Four upright posts hold up the load deck of a small transport vehicle. This part finishes the top of each post and gives the deck something to rest on and screw into.

- Post: square steel tube, 30 x 30 mm, 4 mm wall, outer corners 6 mm, cut square. Its height can be matched to this part.
- Deck: 5 mm aluminium plate, lying flat on the part, with a 9 mm hole on the post's axis for an M8 x 16 screw from above.
- Load: 245 N down on each post, or 490 N if only two posts bear.
- The deck comes off for service, so the thread is used repeatedly.
- Dry indoor use.
- Quantity: 480 a year.

The deck screw sets the thickness. An M8 thread in steel wants about one diameter of engagement, so I use 8 mm plate. The 16 mm screw reaches 11 mm below the deck: right through the thread, with its end free in the tube.

It is laser cut from S235, which welds directly to the post. At 28 x 28 mm it is 1 mm smaller than the tube on every side. That ledge takes the weld, and the bead stays clear of the face on which the deck lies. The corners are rounded to 6 mm like the tube's.

The plate spans the tube's 22 mm opening and bears on all four walls, so 490 N hardly loads it. The M8 hole is drilled and tapped only after welding, because heat and spatter would spoil a finished thread, and because the hole can then be placed from the finished frame.

CAD program (CadQuery, mm):

```python
"""Post cap."""

import cadquery as cq

POST = 30
POST_R = 6
POST_CAP = 8

cap = (
    cq.Workplane("XY")
    .rect(POST - 2, POST - 2)
    .extrude(POST_CAP)
    .edges("|Z")
    .fillet(POST_R)
    .faces(">Z")
    .workplane()
    .hole(8)
)

result = cap
```
